We need the upright shaft that joins the wavelength knob of a laboratory spectrophotometer to its cam. Side play matters: 0.03 mm at the cam is one nanometre, and the reading must be right within 3 nm.

Heights are from the lower end of the shaft's bush, in mm:

- 0 to 13.9: bush, bore 8 H7, greased.
- 14.5 to 21.5: cam, bore 8, with an M4 set screw at 17.5. A spring pushes the cam up with 27 N; its top must stay at 21.5.
- 33.5 to 44.5: knob, with a D-shaped bore of 8, its flat 3.05 from the axis. An M3 x 8 screw from above holds it, with its head seated at 46.5.
- -7: top of the light beam below, which the shaft must not enter.

The shaft is fitted from below. A user may force the knob against its end stop with 500 N mm. Dry indoor use; 1,000 a year.

Play in the bush becomes wavelength error, so the journal is the critical surface. I turn the shaft from 303 stainless steel, which cuts freely and does not rust, and grind the journal to 7.99 mm. In an 8.00 mm bore that leaves 0.01 mm, a third of a nanometre. At the far limits of H7 and g6, 8.015 and 7.986 mm, it is 0.029 mm: about one nanometre of the 3 allowed. A narrow undercut next to the head's shoulder gives the wheel room to run out.

The cam's 27 N passes through a retaining clip into the shaft and has to end on the bush. A head 12 mm across and 2 mm thick bears on the bush's lower end, and still clears the light beam by 5 mm. The clip's groove sets the cam's height.

That groove is the weakest section, 6 mm across. Forcing the knob gives 16 x 500 / (3.14 x 6^3) = 12 MPa in shear, which is low.

Two flats, both 3 mm from the axis, carry the torque: a short one for the cam's set screw and one running to the top for the knob. The top end is tapped M3, 7 mm deep, for the 6 mm of screw that enters it.

The model, in FreeCAD:

```python
"""Knob shaft."""

import FreeCAD as App
import Part
from FreeCAD import Vector

SHAFT_D, PLAY, SHAFT_FLAT, FLAT_Z, SHAFT_TOP, HEAD_D, HEAD_T = 8, 0.05, 3, 111, 124, 12, 2
JOURNAL_D, UNDERCUT_D = SHAFT_D - 0.01, 7.6  # H7/g6, greased, as 0.03 at the cam is a nanometre: the knob shaft is ground, and its bush is reamed to size after pressing in
BUSH_Z = 79.5
HUB_Z = 94
DIAL_Z = 100
DIAL_T = 1
CLIP_Z, CLIP_BORE, CLIP_T, SET_FLAT = DIAL_Z + DIAL_T, 6, 0.7, 5  # DIN 6799: it takes the friction spring's thrust, and sets the height of cam and dial
SET_SCREW_Z = (HUB_Z + DIAL_Z) / 2


def turned(*profile):
    """A piece of revolution about z, from (diameter, z) corners."""
    points = [Vector(d / 2, 0, z) for d, z in profile]
    face = Part.Face(Part.makePolygon(points + points[:1]))
    return face.revolve(Vector(0, 0, 0), Vector(0, 0, 1), 360)


d, top, groove = JOURNAL_D, SHAFT_TOP - BUSH_Z, CLIP_T + PLAY
clip_z = CLIP_Z - PLAY - BUSH_Z
shaft = turned(
    (0, -HEAD_T), (HEAD_D, -HEAD_T), (HEAD_D, 0),
    (UNDERCUT_D, 0), (UNDERCUT_D, groove), (d, groove),
    (d, clip_z), (CLIP_BORE, clip_z), (CLIP_BORE, clip_z + groove), (d, clip_z + groove),
    (d, top - 0.5), (d - 1, top), (0, top),
)
shaft = shaft.cut([
    Part.makeBox(SHAFT_D, SHAFT_D, top, Vector(SHAFT_FLAT, -SHAFT_D / 2, FLAT_Z - BUSH_Z)),
    Part.makeBox(SHAFT_D, SHAFT_D, SET_FLAT, Vector(SHAFT_FLAT, -SHAFT_D / 2, SET_SCREW_Z - BUSH_Z - SET_FLAT / 2)),
])
shaft = shaft.cut(Part.makeCylinder(1.5, 7, Vector(0, 0, top - 7)))
shaft = shaft.cut(Part.makeCylinder(1.25, 10, Vector(0, 0, top - 10)))

result = shaft.removeSplitter()
Part.show(result)
```
